- Carries the bearing housing of a mower's front track wheel and slides to tension the track.
- Datum: the wheel's axis. Distances are rearward and upward.
- Housing: 64 mm diameter, 46 mm long, welded to the front of this piece.
- Two 8 mm thick guides hold it, centred 116 and 192 mm rearward at the normal setting and 7 mm below the axis. Their windows are cut to suit.
- Travel from there: 40 mm rearward, 15 mm forward. Both guides must stay filled.
- An M12 rod enters the rear end along the guides' centre line, 24 mm deep. The end must be no more than 213.2 mm rearward, to leave room for its nuts.
- Loads at the wheel's axis: 3.9 kN rearward, held by the rod; 1.5 kN upward.
- Volume: 600 a year.

The bar works as a short cantilever. With the slide 15 mm forward, the wheel is 131 mm ahead of the first guide and 1.5 kN makes 197 N m. A section 20 mm wide and 30 mm high has a modulus of 3,000 mm³, so the stress is 66 MPa; the rearward load, 7 mm above the rod, adds 16. That suits S355, laser-cut from 20 mm plate, so the plate's own faces are the sliding sides.

The rear end lies at 213 mm. At the forward setting it still reaches 2 mm past the second guide. At the rearward setting the first guide is 72 mm from the axis, and the straight part begins at about 58 mm.

At the front the bar deepens upward and ends in a 32 mm radius saddle, which gives about 43 mm of seat on the housing for the weld.

The end is drilled 34 mm deep and tapped M12 for 28 mm, a little more than the rod needs. The thread leaves 4 mm of wall on each side of the 20 mm width.

The part in FreeCAD (millimetres):

```python
"""Slide bar."""

import FreeCAD as App
import Part
from FreeCAD import Vector

THICK_PLATE = 12
AXLE_Z = 106
IDLER_Y = -330
HOUSING_D = 64
SLIDE_W = 20
SLIDE_H = 30
SLIDE_Z = 99
ADJUST = 40
THRUST_Y = -54
ROD_TAP = 28
ROD_DRILL = 34
JAM_NUT = 6
SLIDE_END = THRUST_Y - THICK_PLATE / 2 - 10.8 - ADJUST - JAM_NUT

ROD_MOUTH = Vector(SLIDE_END - IDLER_Y, SLIDE_Z - AXLE_Z, SLIDE_W / 2)

end, middle, _ = ROD_MOUTH
points = [
    Vector(20, -22, 0),
    Vector(end, middle - SLIDE_H / 2, 0),
    Vector(end, middle + SLIDE_H / 2, 0),
    Vector(55, middle + SLIDE_H / 2, 0),
    Vector(20, 20, 0),
]
bar = Part.Face(Part.makePolygon(points + points[:1])).extrude(Vector(0, 0, SLIDE_W))

bend = Vector(55, middle + SLIDE_H / 2, SLIDE_W / 2)
bar = bar.makeFillet(20, [e for e in bar.Edges if e.CenterOfMass.distanceToPoint(bend) < 0.01])

bar = bar.cut(Part.makeCylinder(HOUSING_D / 2, SLIDE_W))
bar = bar.cut(Part.makeCylinder(6, ROD_TAP, ROD_MOUTH, Vector(-1, 0, 0)))
bar = bar.cut(Part.makeCylinder(5.1, ROD_DRILL, ROD_MOUTH, Vector(-1, 0, 0)))

result = bar.removeSplitter()
Part.show(result)
```
